- Cream surround that fits a mini guitar pickup into a larger cavity and rises and sinks with it.
- Datum: midway between two height screws, z = 0 on the pickup's ears, which reach x = ±41.
- Cavity: takes 87 x 35 mm, corners R7. The sides must be at least 14 mm deep to hide its edge.
- Pickup cover: 65.4 x 27.3 mm, corners R2.5, top at z = 20.2. It passes through with at least 0.3 mm a side and stands 1 to 2 mm above the surround.
- Height screws at x = ±37.5, y = 0: 2.51 mm thread, heads 4.2 mm across, turned from above.
- Round each screw, a nylon sleeve ends at z = 16, 5.4 mm across over its top 3 mm. It carries the surround and should stay in it.
- A leaning hand: 100 N.
- 6,000 a year.

Colour right through and a hollow shape point to moulded ABS. The ring is 86 x 35 mm at the rim, R7. The width is all that the cavity allows, so the mould must be cut with 35 mm as the upper limit.

It is 16.2 mm high, from z = 2.5, clear of the ears, to z = 18.7, which leaves the cover 1.5 mm proud. Sides and top are 2.4 mm thick. Outside and inside both have 1 degree of draft, so the thickness stays even and the top does not sink.

The window, 66.5 x 28.6 mm, clears the cover by 0.55 and 0.65 mm a side.

Under each screw hole a 7.2 mm boss runs into the end wall. Its socket is 5.3 mm across and 3 mm deep, 0.1 mm tight on the sleeve. The 2.7 mm holes let the screws turn, and recesses 4.6 mm wide and 1 mm deep take their heads, with 1.7 mm of plastic left below.

The gate sits at the rim, hidden in the cavity.

The model, in FreeCAD:

```python
"""Mounting ring. Shell with a window for the cover, rim on z = 0."""

import math

import FreeCAD as App
import Part
from FreeCAD import Vector

MAGNET_T = 3.2
BOBBIN_H = 11
COVER_T = 0.5
COVER_PROUD = 1.5
PLATE_T = 1
EAR_DROP = 5.5
RING_L, RING_W, RING_H, RING_R, RING_EDGE_R, RING_DRAFT = 86, 35, 16.2, 7, 1.5, 1
WINDOW_L, WINDOW_W, WINDOW_R, WINDOW_EDGE_R = 66.5, 28.6, 2.7, 0.3
MOUNT_SPAN, RECESS_D, RECESS_H = 75, 4.6, 1
MOUNT_HOLE_D = 2.7
RING_WALL, RING_INNER_R, RIM_CHAMFER, BOSS_D, BOSS_BLEND_R, SOCKET_D, SOCKET_H = 2.4, 0.5, 0.5, 7.2, 0.6, 5.3, 3
RISER_L = 16
MOUNT_X = (-MOUNT_SPAN / 2, MOUNT_SPAN / 2)
PLATE_TOP = EAR_DROP + PLATE_T
COIL_Z = PLATE_TOP + MAGNET_T + BOBBIN_H / 2
COVER_TOP = COIL_Z + BOBBIN_H / 2 + COVER_T
RING_Z = COVER_TOP - COVER_PROUD - RING_H
SEAT_Z = PLATE_T + RISER_L - RING_Z  # where the ring bears on its risers, above its rim


def rounded_rect(length, width, radius, z):
    x, y = length / 2 - radius, width / 2 - radius
    corners = [(x, y), (-x, y), (-x, -y), (x, -y)]
    arcs = [
        Part.makeCircle(radius, Vector(cx, cy, z), Vector(0, 0, 1), 90 * i, 90 * (i + 1))
        for i, (cx, cy) in enumerate(corners)
    ]
    edges = []
    for arc, following in zip(arcs, arcs[1:] + arcs[:1]):
        start = arc.valueAt(arc.LastParameter)
        end = following.valueAt(following.FirstParameter)
        edges += [arc, Part.makeLine(start, end)]
    return Part.Wire(edges)


def drafted_block(length, width, radius, height):
    """A rounded block on z = 0 that narrows upwards by the draft."""
    inset = height * math.tan(math.radians(RING_DRAFT))
    bottom = rounded_rect(length, width, radius, 0)
    top = rounded_rect(length - 2 * inset, width - 2 * inset, radius - inset, height)
    return Part.makeLoft([bottom, top], True, True)


def top_face(shape):
    return max(shape.Faces, key=lambda face: face.CenterOfMass.z)


def ring_hollow():
    """The room under the ring, which leaves a boss on each end wall with a socket that grips a riser under the hole."""
    mouth_z = SEAT_Z - SOCKET_H
    roof_z = RING_H - RING_WALL
    boss_h = SOCKET_H + RING_WALL
    boss_top_r = BOSS_D / 2 + boss_h * math.tan(math.radians(RING_DRAFT))
    boss = Part.makeCone(BOSS_D / 2, boss_top_r, boss_h, Vector(MOUNT_SPAN / 2, 0, mouth_z))
    # turned, not moved, so that the seam of each cone lies inside its end wall
    bosses = [boss, boss.rotated(Vector(0, 0, 0), Vector(0, 0, 1), 180)]
    sockets = [Part.makeCylinder(SOCKET_D / 2, SOCKET_H, Vector(x, 0, mouth_z)) for x in MOUNT_X]

    def joins_end_wall(edge):
        """The upright edges between a boss and its end wall."""
        c = edge.CenterOfMass
        return abs(c.x) > MOUNT_SPAN / 2 and mouth_z + 1 < c.z < roof_z - 1

    hollow = drafted_block(RING_L - 2 * RING_WALL, RING_W - 2 * RING_WALL, RING_R - RING_WALL, roof_z)
    hollow = hollow.cut(bosses)
    hollow = hollow.makeFillet(BOSS_BLEND_R, [edge for edge in hollow.Edges if joins_end_wall(edge)])
    hollow = hollow.makeFillet(RING_INNER_R, top_face(hollow).Edges)
    return hollow.fuse(sockets)


def on_window_edge(edge):
    c = edge.CenterOfMass
    return abs(c.x) < WINDOW_L / 2 + 0.1 and abs(c.y) < WINDOW_W / 2 + 0.1 and c.z > RING_H - 0.1


window = Part.Face(rounded_rect(WINDOW_L, WINDOW_W, WINDOW_R, RING_H - RING_WALL)).extrude(Vector(0, 0, RING_WALL))

ring = drafted_block(RING_L, RING_W, RING_R, RING_H)
ring = ring.makeFillet(RING_EDGE_R, top_face(ring).Edges)
rim = min(ring.Faces, key=lambda face: face.CenterOfMass.z)
ring = ring.makeChamfer(RIM_CHAMFER, rim.Edges)
ring = ring.cut(ring_hollow()).cut(window)
ring = ring.makeFillet(WINDOW_EDGE_R, [edge for edge in ring.Edges if on_window_edge(edge)])
for x in MOUNT_X:
    hole = Part.makeCylinder(MOUNT_HOLE_D / 2, RING_H, Vector(x, 0, 0))
    recess = Part.makeCylinder(RECESS_D / 2, RECESS_H, Vector(x, 0, RING_H - RECESS_H))
    ring = ring.cut(hole).cut(recess)

result = ring
Part.show(result)
```
